In a toy tank the motor stands upright over a cross shaft. This gear turns the drive through 90 degrees and passes it on. Datum: the point where the motor's axis meets the cross shaft's.

- Input: ten-tooth acetal pinion, module 0.5, tip diameter 6.3 mm, root diameter 3.7 mm, its teeth from 8 to 16 mm above the shaft. Ratio 3.6:1.
- Output: 50-tooth acetal gear, module 0.5, profile shift −0.3, axis 15 mm behind, lying 6.2 to 7.6 mm to one side. Ratio 5:1. Its 5 mm hub lies from 3.0 to 6.2 mm.
- The cross shaft is a fixed 2 mm steel rod; the gear turns on it at up to 970 rpm, between two 5.5 mm collars that slide to set the mesh.
- Stall torque 7.8 mN m, no lubrication.
- Yearly need: 50,000.

The ratios give 36 face teeth for the input and a ten-tooth pinion for the output. Moulded as one piece, they need no joint between them. One mould half forms the face teeth, hub and bore, the other the pinion, with no slides. Nylon is chosen to run dry against acetal.

The face teeth lie between 8.5 and 9.4 mm radius, around the 9 mm pitch radius and inside the motor pinion's reach. They are 1.3 mm high on a 19 mm disc. With the tips set 2.2 mm from the motor's axis, they clear the pinion's root by 0.35 mm. Their flanks open outward, as the pinion rolls them.

Tooth forces act near the rim and try to tip the disc. The bore is therefore close and long, 2.1 × 10 mm, which limits rocking at the teeth to about 0.1 mm. A 4.8 mm hub on one side and the 4 mm pinion on the other give that length. The pinion has a +0.3 shift to match its mate and thicken its roots.

The model, in CadQuery:

```python
"""Crown gear. The web's back lies on z = 0: face teeth and hub below, pinion above.

z runs along the cross shaft, toward the output gear's side; the brief's datum lies at z = -4.7.
"""

import math
import cadquery as cq

LEAD_IN = 0.3
DRAFT = 1
ROOT_R = 0.5
MODULE, PRESSURE_ANGLE, SHIFT, BACKLASH = 0.5, 20, 0.3, 0.1
PINION_TEETH = 10
CROWN_TEETH = 36
DEDENDUM = 1.25
GEAR_HUB_D = 5
CROWN_D, CROWN_WEB = 19, 1.2
CROWN_FACE_R, CROWN_TOOTH_H = (8.5, 9.4), 1.3
CROWN_TIPS, CROWN_ROOTS = (0.25, 0.15), (0.7, 1.3)  # tooth thickness at the face's inner and outer end
CROWN_PINION_L, CROWN_HUB_L = 4, 4.8
CROWN_BORE = 2.1  # close and long, so that the teeth rock by 0.1 at most


def polar(radius, degrees):
    return radius * math.cos(math.radians(degrees)), radius * math.sin(math.radians(degrees))


def bore(diameter, z0, z1, lead_ins=(LEAD_IN, LEAD_IN)):
    """The room of a bore along z, with a lead-in at its lower and upper end."""
    r, (low, high) = diameter / 2, lead_ins
    points = [(0, z0), (r + low, z0), (r, z0 + low), (r, z1 - high), (r + high, z1), (0, z1)]
    return cq.Workplane("XZ").polyline(points).close().revolve(360, (0, 0), (0, 1))


def gear_outline(teeth, shift, dedendum=DEDENDUM):
    """A spur gear with one tooth on +x, involute flanks and round roots."""
    alpha = math.radians(PRESSURE_ANGLE)
    pitch_r = MODULE * teeth / 2
    base_r, tip_r, root_r = pitch_r * math.cos(alpha), pitch_r + MODULE * (1 + shift), pitch_r - MODULE * (dedendum - shift)
    foot_r = root_r + MODULE / 4
    thickness = MODULE * (math.pi / 2 + 2 * shift * math.tan(alpha)) - BACKLASH / 2

    def half(r):
        a = math.acos(min(1, base_r / r))
        return math.degrees(thickness / 2 / pitch_r + math.tan(alpha) - alpha - math.tan(a) + a)

    start_r, step = max(base_r, foot_r), 360 / teeth
    radii = [start_r + (tip_r - start_r) * k / 4 for k in range(5)]
    outline = cq.Workplane("XY").moveTo(*polar(foot_r, -half(foot_r)))
    for mid in (k * step for k in range(teeth)):
        if start_r > foot_r:
            outline = outline.lineTo(*polar(start_r, mid - half(start_r)))
        outline = (
            outline.spline([polar(r, mid - half(r)) for r in radii[1:]], includeCurrent=True)
            .threePointArc(polar(tip_r, mid), polar(tip_r, mid + half(tip_r)))
            .spline([polar(r, mid + half(r)) for r in radii[-2::-1]], includeCurrent=True)
        )
        if start_r > foot_r:
            outline = outline.lineTo(*polar(foot_r, mid + half(foot_r)))
        outline = outline.threePointArc(polar(root_r, mid + step / 2), polar(foot_r, mid + step - half(foot_r)))
    return outline.close()


def crown_tooth():
    """One face tooth on +x, hanging from the web; its flanks open outward, as the pinion rolls them."""
    ends = []
    for r, tip, root in zip(CROWN_FACE_R, CROWN_TIPS, CROWN_ROOTS):
        points = [
            (r, -root / 2, -CROWN_WEB),
            (r, -tip / 2, -CROWN_WEB - CROWN_TOOTH_H),
            (r, tip / 2, -CROWN_WEB - CROWN_TOOTH_H),
            (r, root / 2, -CROWN_WEB),
        ]
        ends.append(cq.Wire.makePolygon([cq.Vector(*p) for p in points], close=True))
    return cq.Solid.makeLoft(ends, True)


low = -CROWN_WEB - CROWN_HUB_L

# web and hub
crown = (
    cq.Workplane("XY")
    .circle(CROWN_D / 2)
    .extrude(-CROWN_WEB)
    .faces("<Z")
    .workplane()
    .circle(GEAR_HUB_D / 2)
    .extrude(CROWN_HUB_L, taper=DRAFT)
)
# the hub's root is the second smallest circle, after the hub's end
crown = crown.edges("%CIRCLE").edges(cq.selectors.RadiusNthSelector(1)).fillet(ROOT_R)

tooth = crown_tooth()
teeth = (
    cq.Workplane("XY")
    .polarArray(0, 180 / CROWN_TEETH, 360, CROWN_TEETH)
    .eachpoint(lambda loc: tooth.moved(loc))
)
pinion = gear_outline(PINION_TEETH, SHIFT).extrude(CROWN_PINION_L)

result = crown.union(teeth).union(pinion).cut(bore(CROWN_BORE, low, CROWN_PINION_L))
```
